Inside a 2 kW laser welding gun, the focusing lens must sit square to the beam, go in one way round only, and come out upward for service; 400 holders for it are needed a year. The body's pocket is 8.1 mm long along the beam and 24.1 mm wide, with corner radii of 3.05 mm at one side and 3.95 mm at the other, and reaches from 12 mm below the beam's axis to a foam gasket 13.3 mm above it. The lens is 20 mm across and 3 mm thick at its edge, with 16 mm to be kept clear, and on its nozzle side follow an O-ring squeezed to 1.25 mm and a loose sealing ring 1.8 mm long with a face 17.9 mm across, which has to bear on the pocket's wall.

The lens is fragile and must face the right way, so it travels in a drawer that fits its pocket with 0.05 mm of play. It is milled from 6061-T6, which passes the lens's heat on to the body, then bored for the lens and anodised.

A 2 mm lip with a 16 mm opening carries the lens, and leaves a seat 20.1 mm across and 6 mm deep. Lens, O-ring and ring add up to 3 + 1.25 + 1.8 = 6.05 mm, so the ring stands 0.05 mm proud and reaches the wall. Its face reaches 8.9 mm from the middle. Beside a 3.95 mm corner the wall is flat only to 12.05 - 3.95 = 8.1 mm, and the rounding would hold the ring off by about 0.1 mm on that side. Beside a 3.05 mm corner it is flat to 12.05 - 3.05 = 9 mm, so the ring bears all round if both of the pocket's corners toward the nozzle are the sharper ones.

Three of the drawer's corners have 3 mm radii, and one, toward the mirror, has 3.9 mm. Two rounder corners along one side would stop a drawer that is turned round, by 0.3 mm; tipped upside down end for end, it would still go in and hide the pull hole, with the lens facing backward and 13.3 - 12 = 1.3 mm too high. With a single one, a 3 mm corner meets the pocket's 3.95 mm corner every wrong way. There it fouls by 0.41 x (3.95 - 3) = 0.39 mm, less 0.14 mm of play across the corner, which leaves at least 0.25 mm.

The pocket has to match: the body's designer is asked to bring its 3.95 mm corner toward the nozzle down to 3.05 mm. Until that is done, the drawer fouls there by the same 0.25 mm and does not go in at all.

An M3 hole in the top takes a screw to pull the drawer out. It lies 9 mm off the middle, as the 4.5 mm hole would break through above the lens.

The model, in build123d:

```python
"""Drawer. Of the focusing lens; a screw in the tapped hole draws it out.

x runs along the beam toward the nozzle, from the gun's mirror 42 mm behind the drawer; y points up from the beam's axis.
"""

from build123d import *

CUT = Mode.SUBTRACT
RIGHT = (1, 0, 0)
FRONT = (0, -1, 0)
BACK = (0, 1, 0)
APERTURE = 16
LENS_D = 20
BARREL_HALF = 16
DRAWERS_X = (42, 52)
DRAWER_W = 8
DRAWER_HALF = 12
DRAWER_LIP = 2
DRAWER_PULL = (9, 4)
DRAWER_CORNERS = (3, 3.9)
LID_T = 2
LID_GASKET_FIT = 0.7


def peg(point, along, d, length, mode=Mode.ADD):
    with BuildSketch(Plane(point, z_dir=along)) as circle:
        Circle(d / 2)
    extrude(circle.sketch, length, dir=along, mode=mode)


def drill(point, along, d, depth):
    peg(point, along, d, depth, CUT)


def outline(points, plane=Plane.XY, corner=0):
    """The sketch of a polygon. Its corners are rounded alike, or by a point's third number."""
    with BuildSketch(plane) as sketch:
        Polygon(*[p[:2] for p in points], align=None)
        for x, y, radius in [(*p, corner)[:3] for p in points]:
            if radius:
                fillet(sketch.vertices().sort_by_distance((x, y, 0))[0], radius)
    return sketch.sketch


def slab(points, z0, z1, mode=Mode.ADD, plane=Plane.XY, corner=0):
    """An outline on the plane, extruded from z0 to z1."""
    extrude(outline(points, plane.offset(z0), corner), z1 - z0, dir=plane.z_dir, mode=mode)


def turned(profile, mode=Mode.ADD, plane=Plane.XY):
    """A profile of (radius, z), revolved about the plane's z."""
    revolve(outline(profile, Plane(plane.origin, plane.x_dir, -plane.y_dir)), Axis(plane.origin, plane.z_dir), mode=mode)


BEAM = Plane.YZ  # of the gun: z along the beam
FROM_TOP = Plane((0, 0, 0), RIGHT, BACK)


def drawer_outline(x, corners, grow=0):
    """Seen from the gun's top. corners: the radius of three, and of the fourth, toward the mirror, which lets the drawer in one way only."""
    x0, x1, half, (sharp, blunt) = x - grow, x + DRAWER_W + grow, DRAWER_HALF + grow, [r + grow for r in corners]
    return [(x0, -half, sharp), (x1, -half, sharp), (x1, half, sharp), (x0, half, blunt)]


DRAWER_SHAPES = list(zip(DRAWERS_X, (DRAWER_CORNERS, DRAWER_CORNERS[:1] * 2)))


def lens_drawer(x, corners, top):
    seat = LENS_D / 2 + 0.05
    slab(drawer_outline(x, corners), -DRAWER_HALF, top, plane=FROM_TOP)
    turned([(0, 0), (APERTURE / 2, 0), (APERTURE / 2, DRAWER_LIP), (seat, DRAWER_LIP), (seat, DRAWER_W), (0, DRAWER_W)], CUT, BEAM.offset(x))


DRAWER_TOP = BARREL_HALF - LID_T - LID_GASKET_FIT

with BuildPart() as drawer:
    lens_drawer(*DRAWER_SHAPES[0], DRAWER_TOP)
    drill((DRAWERS_X[0] + DRAWER_PULL[1], DRAWER_TOP, DRAWER_PULL[0]), FRONT, 3, 4.5)

result = drawer.part
```
